- Outer tube of a hydraulic cylinder that locks a knee joint. It joins the valve body to the gland and encloses the return oil.
- Datum: the valve body's shoulder. The underside of the gland's flange is at 156 mm.
- From its shoulder inward, each end piece has a 36.3 mm pilot for 1.3 mm, then a 34 mm groove, 2.15 mm wide, with an O-ring of 1.5 mm cord, then an M36 × 1 male thread that ends 10 mm from the shoulder.
- Inside lies a tube with a foam sleeve, 34 mm across together.
- Outside, two flat frame flanges stand 40 mm apart.
- The oil inside stays below 2 bar. At the end of the knee's travel the gland is pushed toward the valve body with up to 5.3 kN, shared with the inner tube.
- 100 a year, in sweat and dust.

Pressure is low here, so the ends decide the design. Drawn 6061 tube, 38 mm outside and 35 mm inside, leaves 1 mm to each flange and half a millimetre round the foam. It is faced, bored and threaded at both ends on the lathe, then anodised.

Both mouths are alike. A 20 degree cone leads the O-ring into a smooth 36.4 mm land, where it is squeezed by about 0.3 mm. The M36 × 1 thread starts only behind that land, 4.5 mm in, so the ring is never dragged across it.

The thinnest metal is the rim at the cone, 0.4 mm wide. If it took the whole 5.3 kN alone, its 47 mm² would see 113 MPa, well under the alloy's yield.

The part in build123d (millimetres):

```python
"""Reservoir tube. z counts from the cylinder's lower eye: the valve body's shoulder is at z = 10, the gland's flange at z = 166."""

import math
from build123d import *

SEAL_SLOPE = math.tan(math.radians(20))  # of every edge that a seal is pushed over
BARREL_D = 38
BARREL_BORE = 35
BARREL_THREAD = 36
BARREL_Z = (10, 166)
MOUTH_D = 36.4
MOUTH_L = 4.5
MOUTH_CONE_L = 1.1
BARREL_THREAD_L = 13.5


def steps(*runs):
    """Diameters (d, z0, z1), one after the other."""
    return [(d / 2, z) for d, z0, z1 in runs for z in (z0, z1)]


BARREL_MOUTH = [(MOUTH_D / 2 + MOUTH_CONE_L * SEAL_SLOPE, 0), *steps((MOUTH_D, MOUTH_CONE_L, MOUTH_L), (BARREL_THREAD, MOUTH_L, BARREL_THREAD_L)), (BARREL_BORE / 2, BARREL_THREAD_L)]
RESERVOIR_TUBE = steps((BARREL_D, *BARREL_Z)), [(r, BARREL_Z[0] + depth) for r, depth in BARREL_MOUTH] + [(r, BARREL_Z[1] - depth) for r, depth in BARREL_MOUTH[::-1]]


def rounding(before, corner, after):
    """The circle (u, v, radius) that rounds a corner; its radius is negative where the line turns right."""
    p, radius = Vector(corner[:2]), corner[2] if len(corner) > 2 else 0
    if not radius:
        return p.X, p.Y, 0
    a, b = (p - Vector(before[:2])).normalized(), (Vector(after[:2]) - p).normalized()
    centre = p + (b - a).normalized() * (radius / math.sqrt((1 + a.dot(b)) / 2))
    return centre.X, centre.Y, math.copysign(radius, a.cross(b).Z)


def tangent(a, b):
    """The straight line from circle a to circle b: start, end and heading in radians."""
    du, dv = b[0] - a[0], b[1] - a[1]
    heading = math.atan2(dv, du) - math.asin((b[2] - a[2]) / math.hypot(du, dv))
    return *(Vector(c[0] + c[2] * math.sin(heading), c[1] - c[2] * math.cos(heading)) for c in (a, b)), heading


def outline(corners, plane=Plane.XY):
    """The face inside the corners, each rounded to its radius."""
    circles = [rounding(corners[k - 1], c, corners[(k + 1) % len(corners)]) for k, c in enumerate(corners)]
    lines = [tangent(circles[k - 1], c) for k, c in enumerate(circles)]
    with BuildSketch(plane) as sketch:
        with BuildLine():
            for (start, end, _), circle, following in zip(lines, circles, lines[1:] + lines[:1]):
                Line(start, end)
                if circle[2]:
                    TangentArc(end, following[0], tangent=end - start)
        make_face()
    return sketch.sketch


def half_section(profile):
    outside, inside = profile
    return outline(outside + inside[::-1], Plane.XZ)


profile = RESERVOIR_TUBE

with BuildPart() as piece:
    revolve(half_section(profile), Axis.Z)

result = piece.part
```
